Please design the upper skin of a vacuum robot's emptying dock, which stands in a living room. Heights count from the floor, x and y from the dock's middle, y to the rear, in mm.

It stands on the lower housing at z 148, where the outline is 276 x 198 with corners of about 68 radius; tabs inside that edge locate it. A bag chamber of 232 x 139, corners 40, centred at y -9.5, drops in from above. Its flange reaches 4.5 further out, rests at z 325 and clamps the skin down, so the chamber's vacuum doesn't reach it.

A lid closes the top. It turns on two 2 mm pins at x ±30, y 92.5, z 326.6, opens 100 degrees, and is held by 6 x 3 magnets at (±45, -89.2). Fingers must get under its front edge. Inside, an air riser must be pressed forward on to a foam gasket near z 290. Its top is at z 315; its back is at y 86 at x 22, and leans forward by 0.6 degrees to y 85.5 at x -24. Mains parts are below. Yearly need: 100,000.

Since the chamber bears its own vacuum, this skin only has to keep its shape and carry a light lid. It is moulded in flame-retardant ABS with 2 mm walls, drafted 0.6 degrees so that it leaves the mould upward in one piece. Only the pin holes in the hinge lugs lie across that way; a side core for each draws out along x first.

The deck at z 325 has an opening 0.2 mm larger all round than the chamber, chamfered to clear the root of its flange. The flange clamps the deck, so no screws show.

At the rear the deck steps down to z 320.5, which gives the hinge room below the lid. Two lugs, 5 mm wide, stand there with 2.15 mm holes in which the pins turn. In front, a recess 56 wide, 10 high and 8 deep takes the fingers. Cored bosses take the magnets flush with the top. Their pockets are 0.1 mm wider than the magnets and open toward the lid's pull, so the magnets are glued in.

Two ribs at x ±15 run down behind the riser and press it on its gasket. Their slanted lower ends lead it in during assembly.

The model, in CadQuery:

```python
"""Dock shell."""

import math
import cadquery as cq

DRAFT = 0.6
WALL = 2.0
ROOT_R = 0.6  # in the inside corners at the finger recess and the hinge step; where the outer walls meet the deck, the radius is half a wall
LUG_W = 5
PIN_D = 2.0
SIDES = (1, -1)
DOCK_X = 139.4
DOCK_DEPTH = 100.4
DOCK_H = 332
DOCK_CORNER = 69.4
DOCK_FLAT = 25
BASE_Z = 1
SEAM_Z = 148
SHELL_TOP = 325
RECESS_W = 56
RECESS_H = 10
RECESS_DEPTH = 8
HINGE_AT = (92.5, 326.6)
HINGE_X = 30
HINGE_R = 2.5
HINGE_STEP = 320.5
MAGNETS = [(s * 45, -89.2) for s in SIDES]
MAGNET_D = 6
MAGNET_T = 3
CHAMBER_X = 116
CHAMBER_Y = (-79, 60)
CHAMBER_R = 40
RISER_X = 22
RISER_Y = (-58, 62.15, 86)


def sin(degrees):
    return math.sin(math.radians(degrees))


def cos(degrees):
    return math.cos(math.radians(degrees))


def tan(degrees):
    return math.tan(math.radians(degrees))


def polar(r, degrees, about=(0, 0)):
    return about[0] + r * cos(degrees), about[1] + r * sin(degrees)


def rounded(w, h, r):
    return cq.Sketch().rect(w, h).vertices().fillet(r)


def inside_corners(body):
    """The edges at which two faces meet in a sharp hollow."""
    solid = body.solids().val()
    seen, corners = [], []
    for face in solid.Faces():
        for edge in face.Edges():
            first = next((f for e, f in seen if e.isSame(edge)), None)
            if first is None:
                seen.append((edge, face))
                continue
            middle = edge.positionAt(0.5)
            n1, n2 = first.normalAt(middle), face.normalAt(middle)
            # beside a hollow edge there is material, beside an outer edge there is none
            if n1.cross(n2).Length > 0.5 and solid.isInside(middle + (n1 - n2) * 0.02):
                corners.append(edge)
    return corners


def round_inside(body, r):
    return body.newObject(inside_corners(body)).fillet(r)


def plan(z, inset=0):
    """The dock's outline at height z: flat ends, round corners, and a bowed front and back."""
    inset += (z - BASE_Z) * tan(DRAFT)
    cx, r = DOCK_X - DOCK_CORNER, DOCK_CORNER - inset
    drop = DOCK_DEPTH - DOCK_FLAT
    bow = (cx**2 + drop**2 - DOCK_CORNER**2) / (2 * (drop - DOCK_CORNER))
    a = math.degrees(math.acos(cx / (bow - DOCK_CORNER)))

    def at(sx, sy, degrees):
        return sx * (cx + r * cos(degrees)), sy * (DOCK_FLAT + r * sin(degrees))

    return (
        cq.Workplane("XY", origin=(0, 0, z))
        .moveTo(*at(1, 1, 0))
        .threePointArc(at(1, 1, a / 2), at(1, 1, a))
        .threePointArc((0, DOCK_DEPTH - inset), at(-1, 1, a))
        .threePointArc(at(-1, 1, a / 2), at(-1, 1, 0))
        .lineTo(*at(-1, -1, 0))
        .threePointArc(at(-1, -1, a / 2), at(-1, -1, a))
        .threePointArc((0, inset - DOCK_DEPTH), at(1, -1, a))
        .threePointArc(at(1, -1, a / 2), at(1, -1, 0))
        .close()
        .val()
    )


def hull(top, inset=0):
    """The dock's drafted body from the seam to the given height."""
    return cq.Workplane(obj=cq.Solid.makeLoft([plan(SEAM_Z, inset), plan(top, inset)], True))


deck, front = SHELL_TOP - WALL, -DOCK_DEPTH + (SHELL_TOP - BASE_Z) * tan(DRAFT)


def scoop(grow):
    """The finger recess."""
    width = RECESS_W + 2 * grow
    back = front + RECESS_DEPTH + grow
    recess = (
        cq.Workplane("XY", origin=(0, -110, SHELL_TOP - RECESS_H - grow))
        .box(width, 30, RECESS_H + grow + 20, centered=(True, False, False))
        .edges("|Y")
        .fillet(5 + grow)
    )
    pocket = (
        cq.Workplane("XY", origin=(0, (back - 112) / 2, SHELL_TOP + 1))
        .placeSketch(rounded(width, back + 112, 3 + grow))
        .extrude(300 - (SHELL_TOP + 1), taper=1)
    )
    return recess.intersect(pocket)


def step(grow):
    """The hinge step."""
    y = HINGE_AT[0] - 5 - grow
    return (
        cq.Workplane("XY", origin=(0, (y + 115) / 2, SHELL_TOP + 1))
        .rect(2 * (78 + grow), 115 - y)
        .extrude(HINGE_STEP - grow - (SHELL_TOP + 1), taper=DRAFT)
    )


def chamber(grow, z):
    """The chamber's outline at height z, ready to extrude."""
    return cq.Workplane("XY", origin=(0, sum(CHAMBER_Y) / 2, z)).placeSketch(
        rounded(2 * (CHAMBER_X + grow), CHAMBER_Y[1] - CHAMBER_Y[0] + 2 * grow, CHAMBER_R + grow)
    )


shell = round_inside(hull(SHELL_TOP).cut(hull(deck, WALL)), WALL / 2)

core = hull(SHELL_TOP, WALL / 2)
pockets = scoop(WALL).intersect(core).add(step(WALL).intersect(core))
shell = shell.union(pockets).cut(scoop(0).add(step(0)))
shell = round_inside(shell, ROOT_R).mirror("YZ")

shell = shell.cut(chamber(0.2, deck - 1).extrude(WALL + 1))
shell = shell.cut(chamber(1.4, SHELL_TOP).extrude(-1.2, taper=45))  # the chamfer clears the root of the chamber's flange

lug = (
    cq.Workplane("YZ", origin=(HINGE_X - 3, 0, 0))
    .moveTo(HINGE_AT[0] - HINGE_R - 1, HINGE_STEP - 1)
    .lineTo(*polar(HINGE_R, 172, HINGE_AT))
    .threePointArc(polar(HINGE_R, 90, HINGE_AT), polar(HINGE_R, 2, HINGE_AT))
    .lineTo(HINGE_AT[0] + HINGE_R + 0.1, HINGE_STEP - 1)
    .close()
    .extrude(6)
    .intersect(
        cq.Workplane("XY", origin=(HINGE_X, 90, HINGE_STEP - 1))
        .rect(LUG_W + 0.15, 20)
        .extrude(DOCK_H - (HINGE_STEP - 1), taper=DRAFT)
    )
)
shell = shell.union(lug).union(lug.mirror("YZ"))

# two ribs press the riser on to its gasket
for x in (-15, 15):
    y = RISER_Y[2] - (RISER_X - x) * tan(DRAFT)
    rib = (
        cq.Workplane("XY", origin=(x, (y + 96) / 2, HINGE_STEP - 1))
        .rect(1.6, 96 - y)
        .extrude(298 - (HINGE_STEP - 1), taper=DRAFT)
    )
    slope = (
        cq.Workplane("YZ", origin=(x - 2, 0, 0))
        .polyline([(y - 1, 310), (y + 4, 298), (y - 1, 298)])
        .close()
        .extrude(4)
    )
    shell = shell.union(rib.cut(slope))

bosses = (
    cq.Workplane("XY", origin=(0, 0, SHELL_TOP - MAGNET_T - 1.6))
    .pushPoints(MAGNETS)
    .circle((MAGNET_D + 2.6) / 2)
    .extrude(deck + 1 - (SHELL_TOP - MAGNET_T - 1.6), taper=-DRAFT)
)
magnets = (
    cq.Workplane("XY", origin=(0, 0, SHELL_TOP - MAGNET_T))
    .pushPoints(MAGNETS)
    .circle((MAGNET_D + 0.1) / 2)
    .extrude(MAGNET_T)
)
hinge_holes = (
    cq.Workplane("YZ")
    .moveTo(*HINGE_AT)
    .circle((PIN_D + 0.15) / 2)
    .extrude(HINGE_X + 10, both=True)
)
shell = shell.union(bosses).cut(hinge_holes).cut(magnets)

result = shell
```
